- One of two coaxial supports for the elbow of a palletizing robot. It stands in one ear of a fork and carries a taper roller bearing inside it.
- Datum: the ear's outer face, depths inward, mm.
- Ear: 47 thick, bore 70, round face of 124 with six M8 threads, 20 deep, on a 98 circle.
- A seal for a 70 shaft runs at depths 51 to 61.
- Bearing: inner ring 50 bore, at depths 62.25 to 84. A 1 mm shim pack in front of it sets the preload, and must be changeable by hand.
- Opposite shaft: its 40 end face lies at depth 82.25 and has an M16 thread, 36 deep. The bearings' thrust must go into this shaft and not spread the fork.
- Radial load up to 108 kN at depth 73; the joint swings to and fro.
- 400 a year.

The pin is turned from quenched and tempered 42CrMo4 and ground where bearing and seal run.

Its 70 mm shank fills the ear's bore and runs on as the seal's track to depth 61.25. There a shoulder meets the shim pack. The 50 mm journal is 0.012 mm under size, so the pin draws out of the inner ring by hand when the shims are changed. If journal and shoulder simply met, a grinding wheel would leave a radius there, on which the shims would ride. So the journal has an undercut at the shoulder, 0.3 mm deep and 2.5 mm wide, with a corner radius of 0.3 mm at most. It ends 1.5 mm inside the inner ring, where that ring is chamfered anyway.

An M16 screw through the middle pulls the pin's end against the opposite shaft. The two then act as one bar, and thrust stays in it. The screw's head sinks 19 mm into the pin.

The load acts 11.75 mm beyond the shoulder: 108,000·11.75 = 1.27 kN m. On the undercut's 49.4 mm section with a 17.5 mm hole that is about 109 MPa, well within this steel.

The flange is 124 mm across and 14 thick, with six screw heads sunk by 6 mm.

The part in build123d (millimetres):

```python
"""Elbow pin. z = 0 is the ear's outer face, and z points outward, so a depth in the ear is a negative z."""

import math
from typing import NamedTuple
from build123d import *

CASING_HALF, FORK_HALF = 90, 140  # at the elbow
ELBOW_CAP_D, ELBOW_CAP_T, ELBOW_SCREW_R = 124, 14, 49
LARGE_BEARING = (50, 90, 21.75, 17)  # ISO 355 30210
LARGE_SEAT = 34
PLAY = 0.03  # comes off a shaft that slips into its bore
SLIP = 0.012  # play of a bearing ring that must slide on or in its seat
SHIM = 1  # a pack of shim rings, picked at assembly, sets the preload of each pair of taper roller bearings
STOCK = 3
PITCH = {3: 0.5, 4: 0.7, 5: 0.8, 6: 1, 8: 1.25, 10: 1.5, 12: 1.75, 16: 2, 20: 2.5, 24: 2}


def polar(r, degrees):
    return r * math.cos(math.radians(degrees)), r * math.sin(math.radians(degrees))


def spun(profile):
    """A profile of (radius, z) revolved about z."""
    points = [p for k, p in enumerate(profile) if p != profile[k - 1]]
    return Solid.revolve(Face(Wire.make_polygon([(r, 0, z) for r, z in points])), 360, Axis.Z)


def spot(out, x=0.0, y=0.0, z=0.0):
    """A place on a face whose outward direction is out, such as "-Y"."""
    way = [0, 0, 0]
    way["XYZ".index(out[1])] = 1 if out[0] == "+" else -1
    return Plane((x, y, z), (0, 1, 0) if out[1] == "X" else (1, 0, 0), tuple(way)).location


def ring(place, r, count, start=0.0):
    return [place * Pos(*polar(r, start + 360 * k / count)) for k in range(count)]


class Holes(NamedTuple):
    """Holes at places: "drill", "tap", "ream", or "sink" for a flat-bottomed counterbore. depth is that of the full diameter."""
    places: list
    d: float
    depth: float
    kind: str = "drill"
    fine: float = 0
    countersink: float = 0  # diameter of a 90 degree mouth

    @property
    def pitch(self):
        return self.fine or PITCH.get(self.d, 0)

    @property
    def drill(self):
        return {"tap": round(self.d - self.pitch + 0.01, 1), "ream": self.d - 0.2}.get(self.kind, self.d)

    @property
    def drilled(self):
        return self.depth + {"tap": 3 * self.pitch, "ream": 0.6}.get(self.kind, 0)

    def cut(self):
        point, wall = 0 if self.kind == "sink" else 0.3 * self.drill, self.depth + 0.5 * (self.kind == "ream")
        r = self.countersink / 2
        mouth = [(r, STOCK), (r, 0), (self.d / 2, self.d / 2 - r)] if r else [(self.d / 2, STOCK)]
        hole = spun([(0, STOCK), *mouth, (self.d / 2, -wall), (self.drill / 2, -wall), (self.drill / 2, -self.drilled), (0, -self.drilled - point)])
        return [p * hole for p in self.places]


def machine(features):
    """Takes the machined features out of the part that is being built."""
    if features:
        add([tool for feature in features.values() for tool in feature.cut()], mode=Mode.SUBTRACT)


class Turned(NamedTuple):
    """A turned piece from z = start upward: outside and bore are (diameter, z where it ends); every edge has a lead-in."""
    start: float
    outside: tuple
    bore: tuple = ()
    holes: dict = {}
    lead: float = 0.6

    def steps(self, sizes, way):
        """The (radius, z) points of the outside (way 1) or the bore (way -1), from the bottom up."""
        points, z, c = [], self.start, self.lead
        for k, (d, to) in enumerate(sizes):
            r = d / 2
            free_below = d and (k == 0 or way * (d - sizes[k - 1][0]) > 2 * c)
            free_above = d and (k == len(sizes) - 1 or way * (d - sizes[k + 1][0]) > 2 * c)
            points += [(r - way * c, z), (r, z + c)] if free_below else [(r, z)]
            points += [(r, to - c), (r - way * c, to)] if free_above else [(r, to)]
            z = to
        return points

    def profile(self):
        return self.steps(self.outside, 1) + self.steps(self.bore or ((0, self.outside[-1][1]),), -1)[::-1]


ELBOW_HOLES = {"screw holes": Holes(ring(spot("+Z", z=ELBOW_CAP_T), ELBOW_SCREW_R, 6), 9, ELBOW_CAP_T), "screw seats": Holes(ring(spot("+Z", z=ELBOW_CAP_T), ELBOW_SCREW_R, 6), 15, 6, "sink")}
LARGE_SLIDE = LARGE_BEARING[0] - SLIP
ELBOW_BEARING = FORK_HALF - CASING_HALF + LARGE_SEAT - LARGE_BEARING[2]
CENTRE_BOSS = 2  # the raised middle of a pin's flange
UNDERCUT = (0.3, 2.5)  # depth and width, at the journal's shoulder: the shims lie flat there, clear of the grinding wheel's radius; corner radius 0.3 at most
ELBOW_STUB = ((LARGE_SLIDE, SHIM - ELBOW_BEARING - UNDERCUT[1]), (LARGE_SLIDE - 2 * UNDERCUT[0], SHIM - ELBOW_BEARING), (70 - PLAY, 0), (ELBOW_CAP_D, ELBOW_CAP_T))
ELBOW_PIN_L = ELBOW_BEARING + 20
ELBOW_TIE, ELBOW_TIE_SINK = spot("+Z", z=ELBOW_CAP_T + CENTRE_BOSS), 19
ELBOW_PIN = Turned(-ELBOW_PIN_L, (*ELBOW_STUB, (76, ELBOW_TIE.position.Z)),
                   holes=ELBOW_HOLES | {"tie hole": Holes([ELBOW_TIE], 17.5, ELBOW_TIE.position.Z + ELBOW_PIN_L), "tie seat": Holes([ELBOW_TIE], 26, ELBOW_TIE_SINK, "sink")})


def point(frame, x=0.0, y=0.0, z=0.0):
    return [round(v, 4) for v in (frame * Pos(x, y, z)).position]


piece = ELBOW_PIN

with BuildPart() as part:
    with BuildSketch(Plane.XZ):
        Polygon(*piece.profile(), align=None)
    revolve(axis=Axis.Z)
    machine(piece.holes)

result = part.part
```
